After each cut this spring opens a pair of snips by pressing two blade tails apart; it sits round the handles' pivot on a 13 mm sleeve, between two ears of 13 mm diameter that are 5.8 mm apart. Measured from the pivot, with the tool open, the tails' inner flanks lie 26 mm to the rear and 14.4 mm to each side, and closing the tool brings the spring's two contacts 35° closer together. It should give at least 250 Nmm when open and at most 800 Nmm when shut, so that it overcomes friction without tiring the hand, and 30,000 oiled tools a year need one each.

A torsion coil fits round the pivot and reaches both tails with straight legs, so it needs no seats of its own. The legs are 32 mm long and pass the contact points by a few millimetres.

The wire is 1.8 mm spring steel, with 2.4 turns of 16.2 mm mean diameter in the open tool. With the legs' bending counted, the rate is about 12.7 Nmm per degree. A preload of 22° gives 280 Nmm open, and 35° more gives about 725 Nmm shut. The wire then sees about 1,400 MPa, which needs music wire, stress relieved after coiling.

Closing winds the coil tighter. Its bore shrinks from 14.4 to about 13.8 mm and still clears the 13 mm sleeve. The coil is 6.2 mm high, more than the space between the ears, but its bore is wider than they are, so its ends pass beside them.

The part in CadQuery (millimetres):

```python
"""Spring."""

import cadquery as cq

WIRE, COIL_R, COIL_PITCH, COILS = 1.8, 8.1, 1.82, 2
LEG = 32
LEG_ANGLE = 11.3
WRAP = 360 * COILS + 180 - 2 * LEG_ANGLE
SPRING_RISE = WRAP / 360 * COIL_PITCH


def spring_leg(side):
    """A leg's centre line, from the coil to its tip on a blade's tail."""
    start, tip = [cq.Vector(x, side * COIL_R, -side * SPRING_RISE / 2) for x in (0, LEG)]
    return cq.Edge.makeLine(start, tip).rotate(cq.Vector(0, 0, 0), cq.Vector(0, 0, 1), side * LEG_ANGLE)


coil = cq.Wire.makeHelix(COIL_PITCH, SPRING_RISE, COIL_R, cq.Vector(0, 0, -SPRING_RISE / 2)).rotate(
    cq.Vector(0, 0, 0), cq.Vector(0, 0, 1), 90 + LEG_ANGLE
)
path = cq.Wire.assembleEdges([spring_leg(1), coil.Edges()[0], spring_leg(-1)])

result = (
    cq.Workplane(cq.Plane(origin=path.startPoint(), normal=path.tangentAt(0)))
    .circle(WIRE / 2)
    .sweep(path, isFrenet=True, transition="transformed")
)
```
